Job: close the rear of a motor housing, carry the floating bearing, and support the encoder board and the cover. The datum is the face against the housing.

- Housing: 77 mm bore, sealed, with the winding 8.4 mm ahead of the datum; four M4 threads on an 84 mm circle, 30 degrees off the flats.
- Bearing 17 x 40 x 12, its front face 6 mm ahead of the datum. It must slide; a wave washer needs 2 mm behind it and pushes with 80 N.
- A 12 mm hub on the shaft's tail passes through.
- A phase connector, 21 x 7.6 mm, passes through with its centre 27.5 mm to one side of the axis. A latch 4 mm wide at each end brings its length to 25.4 mm.
- Cover: 81.5 mm square with 4 mm chamfers at the corners, face 10 mm behind, 74 mm bore, sealed; four M4 screws on a 70 mm square reach in 9.5 mm.
- Encoder board: 67.8 mm across, centred on the axis, 4 mm behind the cover joint, on two M3 studs 27 mm above and below the axis.
- Load: 81 N across.
- 1,000 a year.

Everything here except the square outline, the connector's opening and the screws is round and concentric. I turn it from 6061-T6 bar, with bearing seat and housing spigot in one chucking, then mill the 81.5 mm square and the pockets.

The bearing seat is 40.02 mm, loose enough for the outer ring to slide, and 14 mm deep for bearing and washer. A 2 mm floor with a 20 mm hole takes the spring's push and clears the hub.

The connector passes through a curved window, 11 mm wide, which leaves 2.7 mm of wall to the bearing seat. A matching pocket opposite is blind, with a 3 mm web.

Both spigots are 6 mm long with a groove for 1.5 mm cord. The rear one is a rim with a 68 mm bore, which centres the encoder board within 0.1 mm a side. The plate is 10 mm thick, so the cover screws stay inside it. Their holes lie outside the seals and can go right through.

The model, in CadQuery:

```python
"""Rear shield. Origin on the face that meets the housing. The rim's bore centres the encoder board, whose names begin with HALL."""

from math import cos, radians, sin, tan
import cadquery as cq

WIDTH = 81.5
CLIP = 4
SHIELD_T = 10
LEAD_IN = 0.5
EDGE = 0.3
BODY_PCD, BODY_ANGLE = 84, 30
COVER_SQUARE = 70
M4_CLEAR, M4_SINK_D, M4_SINK_H = 4.5, 7.5, 4.5
PITCH = {3: 0.5, 4: 0.7, 5: 0.8, 12: 1.5, 16: 1.5}
M3_TAP, M3_DRILL = 7.5, 9.5
BORE_D = 77
SPIGOT_L, SPIGOT_PLAY = 6, 0.03
GROOVE_W = 2
GROOVE_DEPTH = 1.2
COVER_BORE_D = 74
RIM_ID = 68
REAR_BEARING = (17, 40, 12, 24.4)
FLOAT_PLAY = 0.02
WAVE_ROOM = 2
SHIELD_HOLE_D = 20
POCKET_R, POCKET_W, POCKET_ARC, SHIELD_WEB, WINDOW_ANGLE = 28.2, 11, 60, 3, 180
HALL_SCREW_R = 27
HALL_BOARD_ANGLE = WINDOW_ANGLE - 90


def polar(r, angle):
    return r * cos(radians(angle)), r * sin(radians(angle))


BODY_SCREWS = [polar(BODY_PCD / 2, BODY_ANGLE + 90 * k) for k in range(4)]
COVER_SCREWS = [(x * COVER_SQUARE / 2, y * COVER_SQUARE / 2) for x, y in ((1, 1), (-1, 1), (-1, -1), (1, -1))]
HALL_SCREWS = [polar(HALL_SCREW_R, HALL_BOARD_ANGLE + 180 * k) for k in range(2)]


def turned(points):
    """A closed outline of (diameter, z), revolved about z."""
    return cq.Workplane("XZ").polyline([(d / 2, z) for d, z in points]).close().revolve(360, (0, 0), (0, 1))


def spigot(bore, root, way):
    """(diameter, z) of a spigot for that bore, from its root to its end, with the O-ring's groove."""
    d, floor, land = bore - SPIGOT_PLAY, bore - 2 * GROOVE_DEPTH, (SPIGOT_L - GROOVE_W) / 2
    steps = [(d, 0), (d, land), (floor, land), (floor, land + GROOVE_W), (d, land + GROOVE_W),
             (d, SPIGOT_L - LEAD_IN), (d - 2 * LEAD_IN, SPIGOT_L)]
    return [(d, root + way * z) for d, z in steps]


def tapped_hole(d, tap, drill):
    """From z = 0 upward, with the drill's point."""
    core = d - PITCH[d]
    return turned([(0, 0), (d, 0), (d, tap), (core, tap), (core, drill), (0, drill + core / 2 / tan(radians(59)))])


def arc_slot(z, angle, depth):
    """A pocket's room, curved about the axis, from z downward."""
    inner, outer = POCKET_R - POCKET_W / 2, POCKET_R + POCKET_W / 2
    start, end = angle - POCKET_ARC / 2, angle + POCKET_ARC / 2
    return (
        cq.Workplane("XY", origin=(0, 0, z))
        .moveTo(*polar(outer, start))
        .threePointArc(polar(outer, angle), polar(outer, end))
        .tangentArcPoint(polar(inner, end), relative=False)
        .threePointArc(polar(inner, angle), polar(inner, start))
        .tangentArcPoint(polar(outer, start), relative=False)
        .close()
        .extrude(-depth)
    )


FLOAT_D = REAR_BEARING[1] + FLOAT_PLAY
WAVE_FLOOR = SPIGOT_L - REAR_BEARING[2] - WAVE_ROOM
FLOAT_SEAT = [(FLOAT_D + 2 * LEAD_IN, SPIGOT_L), (FLOAT_D, SPIGOT_L - LEAD_IN), (FLOAT_D, WAVE_FLOOR), (SHIELD_HOLE_D, WAVE_FLOOR)]

rim_end = -SHIELD_T - SPIGOT_L
shield = cq.Workplane("XY").rect(WIDTH, WIDTH).extrude(-SHIELD_T).edges("|Z").chamfer(CLIP)
shield = shield.union(turned([
    (0, SPIGOT_L), *spigot(BORE_D, 0, 1)[::-1], *spigot(COVER_BORE_D, -SHIELD_T, -1),
    (RIM_ID + 2 * EDGE, rim_end), (RIM_ID, rim_end + EDGE), (RIM_ID, -SHIELD_T), (0, -SHIELD_T)]))
shield = shield.cut(turned([(0, SPIGOT_L), *FLOAT_SEAT, (SHIELD_HOLE_D, -SHIELD_T), (0, -SHIELD_T)]))

for angle, web in ((WINDOW_ANGLE, 0), (WINDOW_ANGLE - 180, SHIELD_WEB)):
    shield = shield.cut(arc_slot(SPIGOT_L, angle, SHIELD_T + SPIGOT_L - web))

rear = cq.Workplane("XY", origin=(0, 0, -SHIELD_T))
shield = (
    shield
    .cut(rear.pushPoints(BODY_SCREWS).circle(M4_CLEAR / 2).extrude(SHIELD_T))
    .cut(rear.pushPoints(BODY_SCREWS).circle(M4_SINK_D / 2).extrude(M4_SINK_H))
    .cut(rear.pushPoints(COVER_SCREWS).circle(4 / 2).extrude(SHIELD_T))
)
for x, y in HALL_SCREWS:
    shield = shield.cut(tapped_hole(3, M3_TAP, M3_DRILL).translate((x, y, -SHIELD_T)))

result = shield
```
